Each corner of a 5-inch racing quadcopter needs a support that carries one motor and can be changed after a crash.

Datum: motor axis, x pointing outward.
- Motor up to 28 mm across: four M3 screws on a 16 mm circle, at 45 degrees to x. Its shaft clip, 7 mm across, needs clearance.
- Two M3 bolts at x = -62.5 and -76.5 clamp the arm under a 3 mm plate, which ends 5.8 mm outside the outer bolt.
- The outer bolt is 12 mm long and ends in a 4 mm lock nut, so at most 5 mm is left for the arm.
- A screw head 5.7 mm across lies at (-82.4, -4.5), level with the arm.
- Thrust 12 N upward; the arm's share of the motor's rise should stay under 0.5 mm.
- Gate strikes come from outside, toward the motor.
- One shape must serve left and right corners.
- Material under 1 euro each; 1,200 a year.

A flat arm that is alike on both faces can be turned over, so one routed outline fits every corner. It is cut from plain-weave carbon-epoxy laminate, with one set of fibres along the arm.

Thickness is 4 mm, within the bolt's 5 mm. At the outer bolt about 8.7 mm of width remains beside the hole, so 12 N at 62.5 mm gives 32 MPa. The shank narrows to 10.5 mm at x = -42, where the moment is lower and the stress is 18 MPa. Bending decides the material: the 0.5 mm limit takes at least 34 GPa at this thickness. Phenolic, at 8 GPa, would let the motor rise about 2.1 mm. Glass-epoxy, at about 18 GPa, would let it rise 0.9 mm, and at the full 5 mm still 0.47 mm, with no thread left beyond the nut. Carbon-epoxy with fibres along the arm, at about 50 GPa, rises 2.1 x 8 / 50 = about 0.3 mm. It will probably cost more than 1 euro, so the price has to be settled with the buyer before the laminate is ordered.

The root is rounded to 4.2 mm about the inner bolt, which leaves 0.4 mm to the neighbouring screw head. Outside the motor the pad runs on into a claw whose tip is about 30 mm from the axis, so a gate can meet it before the 14 mm radius of the motor. A 7.5 mm hole clears the shaft clip.

CAD program (OpenSCAD, mm):

```openscad
// Arm.

$fn = 96;

ARM_T = 4; // plain-weave carbon-epoxy, one set of fibres along x
EDGE_BREAK = 0.3; // on the outline and every hole, on both faces
M3_CLEAR = 3.2;
ARM_LENGTH = 76.5;
BOLT_PITCH = 14;
CORNERS = [[-1, -1], [-1, 1], [1, -1], [1, 1]];
// 16 x 16 M3 motor face
MOTOR_CIRCLE = 16;
MOTOR_CLOCK = 45;
MOTOR_RELIEF_D = 7.5;
PAD_HALF = 15;
PAD_CORNER_R = 1.5;
NECK = [-13.7, 6.7];
NECK_R = 14;
WAIST = [-42, 5.25];
SHOULDER_R = 20;
ROOT_R = 4.2; // clears the neighbouring screw head
ROOT_TAPER = 8;
CLAW_BACK = [[10.3, -10.2], [18.4, -4.1]];
CLAW_THROAT = [[7.3, 10.9], [14.2, 9.1]];
CLAW_TIP = [25.2, 19.4];
CLAW_TIP_R = 0.6;
ARC_STEPS = 32;
EPS = 0.01;

function polar(start, length, angle) = start + length * [cos(angle), sin(angle)];
function flipped(point) = [point.x, -point.y];
function four(point) = [for (s = CORNERS) [s.x * point.x, s.y * point.y]];
function heading(from, to) = atan2(to.y - from.y, to.x - from.x);

// Centre of the circle through three points.
function three_point_centre(p, q, s) =
    let (b = q - p, c = s - p, d = 2 * (b.x * c.y - b.y * c.x))
    p + [c.y * (b * b) - b.y * (c * c), b.x * (c * c) - c.x * (b * b)] / d;

// Centre of the arc from p to q that continues an arc about c.
function tangent_centre(p, q, c) =
    let (u = (c - p) / norm(c - p))
    p + u * ((q - p) * (q - p)) / (2 * ((q - p) * u));

// First point at distance d from c on the line p-q, shifted to its left.
function line_meet(p, q, shift, c, d) =
    let (
        u = (q - p) / norm(q - p),
        s = p + shift * [-u.y, u.x],
        t = (c - s) * u,
        h = norm(c - s - t * u)
    )
    s + (t - sqrt(d * d - h * h)) * u;

// Where two circles meet, to the right of the line from a to b.
function circle_meet(a, ra, b, rb) =
    let (
        d = norm(b - a),
        u = (b - a) / d,
        t = (ra * ra - rb * rb + d * d) / (2 * d)
    )
    a + t * u + sqrt(ra * ra - t * t) * [u.y, -u.x];

ARM_HOLES = concat(
    [[-ARM_LENGTH, 0], [BOLT_PITCH - ARM_LENGTH, 0]],
    four(polar([0, 0], MOTOR_CIRCLE / 2, MOTOR_CLOCK))
);

root = polar([-ARM_LENGTH, 0], ROOT_R, 90 + ROOT_TAPER);
shoulder = polar(root, BOLT_PITCH, ROOT_TAPER);
pad = [0, PAD_HALF];

// Centres and radii of the sweeping arcs
waist_c = three_point_centre(shoulder, WAIST, NECK);
waist_r = norm(waist_c - NECK);
throat_c = three_point_centre(pad, CLAW_THROAT[0], CLAW_THROAT[1]);
throat_r = norm(throat_c - pad);
hook_c = tangent_centre(CLAW_THROAT[1], CLAW_TIP, throat_c);
hook_r = norm(hook_c - CLAW_TIP);
back_c = three_point_centre(flipped(pad), CLAW_BACK[0], CLAW_BACK[1]);
back_r = norm(back_c - flipped(pad));
sweep_c = tangent_centre(CLAW_BACK[1], CLAW_TIP, back_c);
sweep_r = norm(sweep_c - CLAW_TIP);

// Centres of the corner fillets
shoulder_c = line_meet(root, shoulder, -SHOULDER_R, waist_c, waist_r + SHOULDER_R);
neck_c = line_meet(NECK, pad, NECK_R, waist_c, waist_r - NECK_R);
throat_pad_c = line_meet(NECK, pad, -PAD_CORNER_R, throat_c, throat_r + PAD_CORNER_R);
back_pad_c = line_meet(flipped(pad), flipped(NECK), -PAD_CORNER_R, back_c, back_r - PAD_CORNER_R);
tip_c = circle_meet(sweep_c, sweep_r - CLAW_TIP_R, hook_c, hook_r + CLAW_TIP_R);

// Directions of the outward normal where the arcs begin
root_n = 90 + ROOT_TAPER;
shoulder_n = heading(shoulder_c, waist_c);
waist_n = heading(neck_c, waist_c);
flank_n = heading(NECK, pad) + 90;

// Counterclockwise: centre, radius (negative where hollow), normal at the start.
// Each arc turns to the next one's normal; straight flanks join those that stand apart.
ARCS = [
    [flipped(shoulder_c), SHOULDER_R, -root_n],
    [flipped(waist_c), -waist_r, -shoulder_n],
    [flipped(neck_c), -NECK_R, -waist_n],
    [back_pad_c, PAD_CORNER_R, -flank_n],
    [back_c, back_r, heading(back_c, back_pad_c)],
    [sweep_c, sweep_r, heading(back_c, sweep_c)],
    [tip_c, CLAW_TIP_R, heading(sweep_c, tip_c)],
    [hook_c, -hook_r, heading(tip_c, hook_c)],
    [throat_c, -throat_r, heading(hook_c, throat_c)],
    [throat_pad_c, PAD_CORNER_R, heading(throat_pad_c, throat_c)],
    [neck_c, -NECK_R, flank_n],
    [waist_c, -waist_r, waist_n],
    [shoulder_c, SHOULDER_R, shoulder_n],
    [[-ARM_LENGTH, 0], ROOT_R, root_n]
];

function arm_outline(inset = 0) = [
    for (i = [0 : len(ARCS) - 1])
        let (
            arc = ARCS[i],
            next = ARCS[(i + 1) % len(ARCS)],
            end = next[2] + (i == len(ARCS) - 1 ? 360 : 0),
            gap = norm(polar(arc[0], arc[1], end) - polar(next[0], next[1], end)),
            last = gap > EPS ? ARC_STEPS : ARC_STEPS - 1
        )
        for (k = [0 : last])
            polar(arc[0], arc[1] - inset, arc[2] + (end - arc[2]) * k / ARC_STEPS)
];

module plate() {
    full = arm_outline();
    broken = arm_outline(EDGE_BREAK);
    n = len(full);
    polyhedron(
        points = concat(
            [for (p = broken) [p.x, p.y, 0]],
            [for (p = full) [p.x, p.y, EDGE_BREAK]],
            [for (p = full) [p.x, p.y, ARM_T - EDGE_BREAK]],
            [for (p = broken) [p.x, p.y, ARM_T]]
        ),
        faces = concat(
            [[for (i = [0 : n - 1]) i]],
            [[for (i = [n - 1 : -1 : 0]) 3 * n + i]],
            [for (level = [0 : 2], i = [0 : n - 1])
                let (a = level * n + i, b = level * n + (i + 1) % n)
                for (triangle = [[a, a + n, b + n], [a, b + n, b]])
                    triangle]
        ),
        convexity = 6
    );
}

module hole(d) {
    translate([0, 0, -EPS])
        cylinder(h = ARM_T + 2 * EPS, d = d);
    translate([0, 0, -EPS])
        cylinder(h = EDGE_BREAK + EPS, r1 = d / 2 + EDGE_BREAK + EPS, r2 = d / 2);
    translate([0, 0, ARM_T - EDGE_BREAK])
        cylinder(h = EDGE_BREAK + EPS, r1 = d / 2, r2 = d / 2 + EDGE_BREAK + EPS);
}

difference() {
    plate();
    for (p = ARM_HOLES)
        translate(p) hole(M3_CLEAR);
    hole(MOTOR_RELIEF_D);
}
```
